- Turning body of a welding robot. It joins the upright waist axis to the level shoulder axis, 165 mm ahead. Datum: the waist axis at the base's underside; the shoulder is at z = 470.
- Two equal reducers: pilot 160 by 25 mm, twelve M8 on 175 mm, flange 190 mm. Seats: z = 316, facing down; and 84 mm to the right of the middle plane, facing right.
- Two motors, 55 mm behind those seats: 130 mm square, pilot 110 mm, four M8 on 145 mm. Each drives through a 45 by 62 by 8 mm lip seal.
- The arm must land flat on buffers (50 by 36 mm, M10 stud) at 77° back and 139° forward. Its pads lie 61 mm off its centre line, 122 mm (rear) and 101 mm (front) along the arm from the shoulder axis, and 114 mm to the right of the middle plane. Crash: 35 kN.
- A 25 mm stop pin hangs down at 130 mm radius, straight ahead, and bends in a crash; 22 kN.
- The base's stop lug passes under the disc, from z = 291 to 305. With its buffer and screw it reaches 159 mm from the waist axis.
- On top, at z = 354, two M6 each: terminal box (92 mm behind the waist axis, 44 mm apart), outrigger (120 mm behind, 28 mm apart) and cable post (84 and 58 mm behind, 86 mm to the left).
- 6 mm zero pins pass into the base, 104 mm behind the waist axis and 52 mm to the left, and into the upright arm, 35 mm behind the shoulder axis and 100 mm above it.
- The 145 kg arm is lifted by this part.
- 300 a year, dusty hall.

Two reducer seats at right angles, a crash load and many odd pads make this a casting. Ductile iron bends before it breaks, which grey iron would not do under a 35 kN blow. It is cast upright, with a core through the waist bore and another round the shoulder, and milled from four sides. Three more directions are needed for drilling: the buffers' threads slant at 13° (rear) and 49° (front) from upright, and the stop pin's screw comes from the front.

The waist reducer sits in a disc 272 mm across and 25 mm thick, with a crown that leaves 10 mm of iron over it. The shoulder reducer sits in a barrel of 194 mm, so 17 mm of wall surrounds the pilot and holds the M8 threads.

Each buffer has a round ledge square to the blow, 54 mm across. The rear ledge runs down into the disc. The front one runs through the stand, and an apron ties it to the disc. Around the stop pin's root a pocket is milled, so that the pin has room to bend. Four M8 threads through the disc take eye bolts.

CAD program (CadQuery, mm):

```python
"""Turret."""

import math
import cadquery as cq

SHOULDER_HEIGHT, SHOULDER_OFFSET = 470, 165
DRAFT, STOCK = 1.5, 3  # degrees; metal left on faces that are machined
STOP_TO = 148
STOP_LOW = 291
PIN_AT = 130
PIN_D = 25
PIN_FROM = 339
PIN_TO = 370
PIN_BOSS = 160
WAIST_SEAT = 316
SHOULDER_SEAT = -84
DISC_R, DISC_UNDER, DISC_TOP, TURRET_PAD, BARREL_R = 136, 319, 344, 354, 97
CROWN_R, CROWN_TOP = 90, 352  # it leaves 10 of iron over the J1 reducer
CHEEK_OUT, CHEEK_IN = -82, -72


class Servo:
    def __init__(self, pilot, pilot_h, pcd, screw):
        self.pilot = pilot
        self.pilot_h = pilot_h
        self.pcd = pcd
        self.screw = screw


class Cycloid:
    def __init__(self, pilot, pilot_l, pcd, screw, motor, motor_at, seal):
        self.pilot = pilot
        self.pilot_l = pilot_l
        self.pcd = pcd
        self.screw = screw
        self.motor = motor
        self.motor_at = motor_at  # from the seat back to the motor's flange
        self.seal = seal  # shaft, bore, width


class Buffer:
    """A polyurethane cylinder on a steel plate. It is struck on its end, so its stud only keeps it in place."""

    def __init__(self, h, stud, stud_l):
        self.h = h
        self.stud = stud
        self.stud_l = stud_l


BIG_BUFFER = Buffer(36, 10, 16)  # an overrun of J2 at full speed, 255 J with the rotor, squeezes it by 15, with 35 kN
SERVO_130 = Servo(110, 5, 145, 8)
BIG = Cycloid(160, 25, 175, 8, SERVO_130, 55, (45, 62, 8))
CASE_SCREWS = 12
CASE_THREAD = 16
MILLED_FIT = 0.04  # what a pilot's seat is larger than the pilot: the top of H7 at 160; at 110 that is 0.035, which the cut must keep; they are finished with the end mill, not bored
LEAD = 0.8  # the lead-in chamfer of a seat
ZERO_PIN = 6
MILL_POINT = 140  # degrees at the points of the drills
PITCH = {3: 0.5, 4: 0.7, 5: 0.8, 6: 1, 8: 1.25, 10: 1.5, 12: 1.75, 16: 2, 20: 2.5, 25: 1.5, 40: 1.5}
CLEAR = {3: 3.4, 4: 4.5, 5: 5.5, 6: 6.6, 8: 9, 10: 11, 12: 13.5, 16: 18}

J1 = cq.Plane((0, 0, WAIST_SEAT), (1, 0, 0), (0, 0, -1))
J2 = cq.Plane((SHOULDER_OFFSET, SHOULDER_SEAT, SHOULDER_HEIGHT), (1, 0, 0), (0, -1, 0))


def corners(*points):
    """The corner circles (x, y, r) of a polygon (x, y, radius) that runs anticlockwise; r is negative at an inside corner."""
    circles = []
    for a, b, c in zip(points[-1:] + points, points, points[1:] + points[:1]):
        corner = cq.Vector(b[0], b[1], 0)
        back = (cq.Vector(a[0], a[1], 0) - corner).normalized()
        on = (cq.Vector(c[0], c[1], 0) - corner).normalized()
        centre = corner + (back + on).normalized() * (b[2] / math.sin(back.getAngle(on) / 2))
        circles.append((centre.x, centre.y, math.copysign(b[2], on.cross(back).z)))
    return circles


def box_corners(x0, y0, x1, y1, r):
    return corners((x0, y0, r), (x1, y0, r), (x1, y1, r), (x0, y1, r))


def tangents(circles, inset=0):
    """The straight runs (start, end) of a band laid round the circles."""
    runs = []
    for (x0, y0, r0), (x1, y1, r1) in zip(circles, circles[1:] + circles[:1]):
        a = math.atan2(y1 - y0, x1 - x0) - math.acos((r0 - r1) / math.hypot(x1 - x0, y1 - y0))
        runs.append([(x + (r - inset) * math.cos(a), y + (r - inset) * math.sin(a)) for x, y, r in ((x0, y0, r0), (x1, y1, r1))])
    return runs


def outline(work, circles, inset=0):
    """A closed wire of lines and arcs round the circles, drawn on a workplane."""
    if len(circles) == 1:
        x, y, r = circles[0]
        return work.moveTo(x, y).circle(r - inset)
    runs = tangents(circles, inset)
    work = work.moveTo(*runs[0][0])
    for (_, end), (following, _) in zip(runs, runs[1:] + runs[:1]):
        work = work.lineTo(*end)
        if math.dist(end, following) > 1e-6:
            work = work.tangentArcPoint(following, relative=False)
    return work.close()


def across(axis, level):
    """The workplane square to an axis: (x, z) across Y, (x, y) across Z."""
    if axis == "Y":
        return cq.Workplane("XZ", origin=(0, level, 0))
    return cq.Workplane("XY", origin=(0, 0, level))


def prism(axis, circles, start, end):
    """An outline drawn straight along Y or Z from one level to another."""
    return outline(across(axis, start), circles).extrude(start - end if axis == "Y" else end - start)


def slab(axis, circles, start, end, edge=0, draft=DRAFT):
    """The same with draft: it narrows toward its end, where the edge is rounded."""
    lean = abs(end - start) * math.tan(math.radians(draft))
    wires = [outline(across(axis, start), circles).val(), outline(across(axis, end), circles, lean).val()]
    solid = cq.Workplane(obj=cq.Solid.makeLoft(wires, True))
    return solid.faces((">" if end > start else "<") + axis).edges().fillet(edge) if edge else solid


def turned(*steps):
    """A round solid about z through (diameter, z) points, of which the first and the last are on the axis."""
    return cq.Workplane("XZ").polyline([(d / 2, z) for d, z in steps]).close().revolve(360, (0, 0, 0), (0, 1, 0)).val()


def tapped(d, depth):
    """A blind tapped hole down from the origin, with the point of its drill."""
    drill = round(d - PITCH[d] + 0.01, 1)
    drilled = depth + 2 * PITCH[d]
    cone = drill / 2 / math.tan(math.radians(MILL_POINT / 2))
    return turned((0, -drilled - cone), (drill, -drilled), (drill, -depth), (d, -depth), (d, 0), (0, 0))


def drive_seats(place, unit, thread=1.75):
    """What a housing has for a cycloidal reducer: on the reducer's side, and on the motor's, where the threads are so many diameters deep."""
    motor, floor, back = unit.motor, unit.pilot_l + 1, -unit.motor_at
    reducer_seat, motor_seat = unit.pilot + MILLED_FIT, motor.pilot + MILLED_FIT
    seal_seat, pinion_way = unit.seal[1], unit.seal[1] - 8
    bore = turned(
        (0, back), (motor_seat + 2 * LEAD, back), (motor_seat, back + LEAD), (motor_seat, back + motor.pilot_h + 1),
        (pinion_way, back + motor.pilot_h + 1), (pinion_way, -floor - unit.seal[2]),
        (seal_seat, -floor - unit.seal[2]), (seal_seat, -floor - LEAD), (seal_seat + 2 * LEAD, -floor),
        (reducer_seat, -floor), (reducer_seat, -LEAD), (reducer_seat + 2 * LEAD, 0), (0, 0),
    )
    case_screws = (
        cq.Workplane(place)
        .polarArray(unit.pcd / 2, 180 / CASE_SCREWS, 360, CASE_SCREWS)
        .eachpoint(tapped(unit.screw, CASE_THREAD), True)
    )
    motor_screws = (
        cq.Workplane(place)
        .workplane(offset=back)
        .polarArray(motor.pcd / 2, 45, 360, 4)
        .eachpoint(tapped(motor.screw, thread * motor.screw).mirror("XY"), True)
    )
    return cq.Workplane(obj=bore.moved(cq.Location(place))).add(case_screws).add(motor_screws)


WAIST_ZERO = (-104, 52)
TURRET_CHEEK = corners((-98, DISC_TOP - 12, 3), (120, DISC_TOP - 12, 3), (120, 534, 10), (-8, 488, 180))
TURRET_STAND = corners((66, DISC_UNDER, 4), (176, DISC_UNDER, 6), (196, 400, 10), (80, 440, 10))
TURRET_SHELF = box_corners(-132, -34, -56, 34, 12)
POST_SHELF = box_corners(-96, 60, -44, 97, 14)
SHOULDER_STOPS, STRIKER_X, STRIKER_Z, BUFFER_Y, LEDGE_R = (-77, 139), 61, (122, 101), -114, 27  # rear and front: the angle at which the arm lies flat on the buffer, and where on its flank
SHOULDER_BUFFERS = [
    cq.Plane(
        cq.Location((SHOULDER_OFFSET, 0, SHOULDER_HEIGHT), (0, 1, 0), angle)
        * cq.Location(cq.Plane((side * (STRIKER_X + BIG_BUFFER.h), BUFFER_Y, z), (0, 1, 0), (-side, 0, 0)))
    )
    for angle, z, side in zip(SHOULDER_STOPS, STRIKER_Z, (-1, 1))
]
LEDGES = [((-12, 12, -72), CHEEK_IN, LEDGE_R), ((-34, 0, -18), -44, 46)]
TURRET_APRON = corners((30, -128, 6), (143, -138, 8), (143, CHEEK_IN, 6), (30, CHEEK_IN, 6))
SHOULDER_ZERO = (-35, 100)  # from the axis
ZERO_X, ZERO_Z = SHOULDER_OFFSET + SHOULDER_ZERO[0], SHOULDER_HEIGHT + SHOULDER_ZERO[1]
BOX_SCREWS = [(-92, y) for y in (-22, 22)]
OUTRIGGER_SCREWS = [(-120, y) for y in (-14, 14)]
POST_SCREWS = [(x, 86) for x in (-84, -58)]
J1_MOTOR_FACE = WAIST_SEAT + BIG.motor_at
J2_MOTOR_FACE = SHOULDER_SEAT + BIG.motor_at
SPRUE_AT = (SHOULDER_OFFSET, SHOULDER_SEAT + BIG.motor_at / 2, SHOULDER_HEIGHT + BARREL_R)  # a small flat is left there


def buffer_ledge(seat, run, root, half):
    """It is round under the buffer, and widens into the wall; under the disc it leaves room for the base's lug."""
    top = outline(cq.Workplane(seat), [(0, 0, LEDGE_R), (root - BUFFER_Y, 2 - LEDGE_R, 2), (root - BUFFER_Y, half, 2)])
    ledge = cq.Workplane(obj=cq.Solid.extrudeLinear(top.val(), [], cq.Vector(*run)))
    room = cq.Workplane(origin=(0, root - 1 - 200, STOP_LOW + 2)).box(1000, 200, 500, centered=(True, False, False))
    lug = across("Z", STOP_LOW).circle(STOP_TO + 15).extrude(WAIST_SEAT - STOCK - STOP_LOW)
    return ledge.intersect(room).cut(lug)


barrel = turned(
    (0, -BIG.motor_at - STOCK), (2 * BARREL_R - 8, -BIG.motor_at - STOCK),
    (2 * BARREL_R, -BIG.motor_at + 4), (2 * BARREL_R, STOCK), (0, STOCK),
).moved(cq.Location(J2) * cq.Location((0, 0, 0), (0, 0, 1), -90))

turret_skin = (
    slab("Z", [(0, 0, DISC_R)], DISC_UNDER, DISC_TOP, 12, draft=3)
    .union(slab("Z", [(0, 0, 98)], DISC_UNDER, WAIST_SEAT - STOCK, draft=10))
    .union(slab("Z", [(0, 0, CROWN_R)], DISC_TOP - 1, CROWN_TOP, 4, draft=10))
    .union(slab("Z", box_corners(-63, -63, 63, 63, 16), DISC_TOP - 1, J1_MOTOR_FACE + STOCK, draft=3))
    .union(slab("Z", TURRET_SHELF, DISC_TOP - 14, TURRET_PAD + STOCK))
    .union(slab("Z", POST_SHELF, DISC_TOP - 14, TURRET_PAD + STOCK))
    .union(slab("Z", box_corners(84, -44, PIN_BOSS, 26, 8), DISC_UNDER, PIN_TO, 2, draft=0))
    .union(slab("Y", TURRET_CHEEK, CHEEK_IN, CHEEK_OUT, 2.5, draft=0))
    .union(buffer_ledge(SHOULDER_BUFFERS[0], *LEDGES[0]))
    .union(buffer_ledge(SHOULDER_BUFFERS[1], *LEDGES[1]))
    .union(slab("Z", TURRET_APRON, DISC_UNDER, DISC_TOP, 4, draft=3))
    .union(slab("Y", [(ZERO_X, ZERO_Z, 11), (SHOULDER_OFFSET, SHOULDER_HEIGHT, 70)], CHEEK_OUT + 20, CHEEK_OUT))
    .union(prism("Y", TURRET_STAND, CHEEK_OUT + 2, J2_MOTOR_FACE - 2))
    .union(slab("Z", box_corners(44, CHEEK_IN - 2, 84, -33, 4), DISC_TOP - 1, J1_MOTOR_FACE - 3))
    .union(cq.Workplane(obj=barrel))
)

# machined faces
turret = (
    turret_skin
    .cut(prism("Z", [(0, 0, 104)], WAIST_SEAT, WAIST_SEAT - 4))
    .cut(prism("Z", box_corners(-68, -68, 68, 68, 31.5), J1_MOTOR_FACE, J1_MOTOR_FACE + 4))
    .cut(prism("Z", box_corners(-145, -45, -66, 45, 10), TURRET_PAD, TURRET_PAD + 4))
    .cut(prism("Z", box_corners(-110, 65, -30, 108, 10), TURRET_PAD, TURRET_PAD + 4))
    .cut(prism("Y", [(SHOULDER_OFFSET, SHOULDER_HEIGHT, BARREL_R + 4)], SHOULDER_SEAT, SHOULDER_SEAT - 4))
    .cut(prism("Y", [(SHOULDER_OFFSET, SHOULDER_HEIGHT, BARREL_R + 2)], J2_MOTOR_FACE, J2_MOTOR_FACE + 4))
)

# stub of the sprue
turret = turret.cut(
    cq.Workplane("XZ", origin=(SPRUE_AT[0], SPRUE_AT[1] - 13, SPRUE_AT[2] + 9.2))
    .slot2D(48, 20)
    .extrude(-(BIG.motor_at / 2 + 13))
)

# seats of the drives, and their grease inlets
turret = (
    turret
    .cut(drive_seats(J1, BIG))
    .cut(drive_seats(J2, BIG))
    .cut(across("Z", TURRET_PAD).moveTo(-74, 0).circle(4).extrude(-(TURRET_PAD - WAIST_SEAT - BIG.pilot_l - 1)))
    .cut(across("Y", J2_MOTOR_FACE).moveTo(SHOULDER_OFFSET, SHOULDER_HEIGHT + 74).circle(4).extrude(BIG.motor_at - BIG.pilot_l))
)

# stop pin: room for it to bend, its seat and its screw
turret = (
    turret
    .cut(prism("Z", box_corners(PIN_AT - 17, -28, PIN_BOSS + 14, 28, 10), PIN_FROM, DISC_UNDER - 1))
    .cut(across("Z", PIN_FROM).moveTo(PIN_AT, 0).circle(PIN_D / 2).extrude(PIN_TO - PIN_FROM))
    .cut(
        cq.Workplane("YZ", origin=(PIN_BOSS, 0, (PIN_FROM + PIN_TO) / 2))
        .circle(CLEAR[6] / 2)
        .extrude(-(PIN_BOSS - PIN_AT - PIN_D / 2 + 1))
    )
)

# zero pin holes
turret = (
    turret
    .cut(across("Z", DISC_UNDER).moveTo(*WAIST_ZERO).circle(ZERO_PIN / 2).extrude(DISC_TOP - DISC_UNDER))
    .cut(across("Y", CHEEK_OUT).moveTo(ZERO_X, ZERO_Z).circle(ZERO_PIN / 2).extrude(-20))
)

# lifting eye holes, for DIN 580 M8, with room to turn
turret = turret.cut(
    across("Z", DISC_UNDER)
    .pushPoints([(-45, -105), (64, -101), (104, 52), (-15, 112)])
    .circle(4)
    .extrude(DISC_TOP - DISC_UNDER)
)

# spare clamp holes
turret = turret.cut(
    across("Y", CHEEK_OUT)
    .pushPoints([(-46, 396), (-22, 400), (-20, 432)])
    .circle(3)
    .extrude(CHEEK_OUT - CHEEK_IN)
)

# box, outrigger and post screws
turret = turret.cut(
    across("Z", TURRET_PAD)
    .pushPoints(BOX_SCREWS + OUTRIGGER_SCREWS + POST_SCREWS)
    .eachpoint(tapped(6, 12), True)
)

# earth screw, with its spot face
turret = (
    turret
    .cut(across("Z", DISC_TOP - 2).moveTo(-102, -56).circle(7).extrude(4))
    .cut(across("Z", DISC_TOP - 2).pushPoints([(-102, -56)]).eachpoint(tapped(6, 12), True))
)

# buffer studs
for seat in SHOULDER_BUFFERS:
    turret = turret.cut(cq.Workplane(obj=tapped(BIG_BUFFER.stud, BIG_BUFFER.stud_l + 2).moved(cq.Location(seat))))

result = turret
```
